Inside a drone's body, two units need a shelf above the top plate: the flight controller in front and the power module behind. Positions are from the body's centre, x to the side and y to the rear.

The shelf rests on six M3 posts at (±22, -52), (±22, 16) and (±32, 74). The power module, 151 g, is 101 x 45 mm, centred at y = 46, with M3 holes at (±39.5, 26.95) and (±39.5, 65.05); nuts go underneath. The flight controller, 60 g, is 44 x 73 mm, centred at y = -22, on a 34 x 53 mm foam pad 3 mm thick.

Signal leads rise through 16 mm grommets at (±42, -16) and must pass freely. A hard landing gives 330 m/s². 100 a year.

Two units at one level on six posts need only a flat plate. It is laser-cut from 2 mm 6061 sheet and anodised, with every hole made in the same cut.

The outline follows the two units. The rear is 90 mm wide, which leaves 5.5 mm from the module's outer holes to the edge; the module itself overhangs a little. The front narrows to 54 mm so that the signal leads can rise beside the controller: the grommets begin at x = 34 and the plate ends at x = 27. The plate runs from y = -58 to 79, at least 5 mm past the end posts.

A hard landing loads it with 0.21 kg x 330 = 70 N, shared by six posts close to both units, so 2 mm is ample at about 50 g. All ten holes are 3.4 mm. The front post screws stay clear of the foam pad, and low heads fit under the controller.

CAD program (FreeCAD, mm):

```python
"""Deck."""

import FreeCAD as App
import Part
from FreeCAD import Vector

M3_CLEAR = 3.4
DECK_W = 90
DECK_NECK = 54
DECK_Y = (-58, 22, 79)
DECK_T = 2
DECK_SCREWS = [(s * x, y) for x, y in ((22, -52), (22, 16), (32, 74)) for s in (-1, 1)]  # before and behind the power module
MODULE_HOLES = (79, 38.1)
MODULE_Y = 46


def both_sides(half):
    """A closed outline from its half on the side of positive second coordinate."""
    return [(a, -b) for a, b in half] + half[::-1]


MODULE_BOLTS = [(sx * MODULE_HOLES[0] / 2, MODULE_Y + sy * MODULE_HOLES[1] / 2) for sx in (-1, 1) for sy in (-1, 1)]

front, step, rear = DECK_Y
outline = both_sides([(front, DECK_NECK / 2), (step, DECK_NECK / 2), (step, DECK_W / 2), (rear, DECK_W / 2)])[::-1]
points = [Vector(x, y, 0) for y, x in outline]
deck = Part.Face(Part.makePolygon(points + points[:1])).extrude(Vector(0, 0, DECK_T))
deck = deck.makeFillet(4, [e for e in deck.Edges if e.BoundBox.ZLength > DECK_T / 2])

holes = [Part.makeCylinder(M3_CLEAR / 2, DECK_T + 2, Vector(x, y, -1)) for x, y in DECK_SCREWS + MODULE_BOLTS]
result = deck.cut(holes)
Part.show(result)
```
